Two of these pivots, one a side, carry the swinging arms of a car radio's motorised panel, so 200,000 are needed a year. Each stands on a steel bracket 1.21 mm thick, in a 4 mm hole. Measured outwards from the bracket's outer face, the arm runs from 4.0 to 5.52 mm; its eye is 5.3 mm across and it swings 48 degrees. A brass spacer, bore 4.3, outside 8 and 4 mm long, fills the space between bracket and arm. On the inner side a cam turns 0.9 mm from the bracket's face, and on the outer side the case wall is 11.5 mm away. A hard key press loads the pivot sideways with about 145 N at the arm. The arm must not come off or bind.

With the arm standing 4 mm off the bracket, the pin works in bending: 145 N x 4.8 mm on a 4 mm shank is about 110 MPa, even if the spacer carries nothing. Low-carbon cold-heading steel takes that and is still soft enough to stake. At 200,000 a year, heading from 4 mm wire wastes almost nothing.

The shank passes through spacer and bracket. Above it the journal steps out to 5.2 mm, wider than the spacer's bore, so staking clamps the spacer to the sheet and gives the pin an 8 mm foot. The journal is 1.72 mm long, which leaves the 1.52 mm arm 0.2 mm of end play however hard the pin is staked. An 8 mm head, 1.1 mm thick, keeps the arm on.

The staked end spreads to 5.6 mm and is only 0.4 mm high, so the cam passes it with 0.5 mm to spare.

The part in CadQuery (millimetres):

```python
"""A pivot."""

import cadquery as cq

T = 1.21
T_ARM = 1.52
END_PLAY = 0.2
SPACER = 4
PIVOT_D = 4
JOURNAL_D = 5.2
PIVOT_HEAD = (8, 1.1)
STAKE_SPREAD = 1.4
STAKE_H = 0.4
PIN_POINT = 0.2
STEPS = [(PIVOT_D, SPACER), (JOURNAL_D, T_ARM + END_PLAY), PIVOT_HEAD]  # its journal clamps the spacer to the bracket


def post(d, z, height):
    """A round boss that stands on the level z."""
    return cq.Workplane("XY").workplane(offset=z).circle(d / 2).extrude(height)


def make_pin():
    """A pin that is staked into sheet below z = 0."""
    pin = post(PIVOT_D, 0, -T).union(post(PIVOT_D * STAKE_SPREAD, -T, -STAKE_H))
    z = 0
    for d, length in STEPS:
        pin = pin.union(post(d, z, length))
        z += length
    return pin.faces(">Z").edges().chamfer(PIN_POINT)


result = make_pin()
```
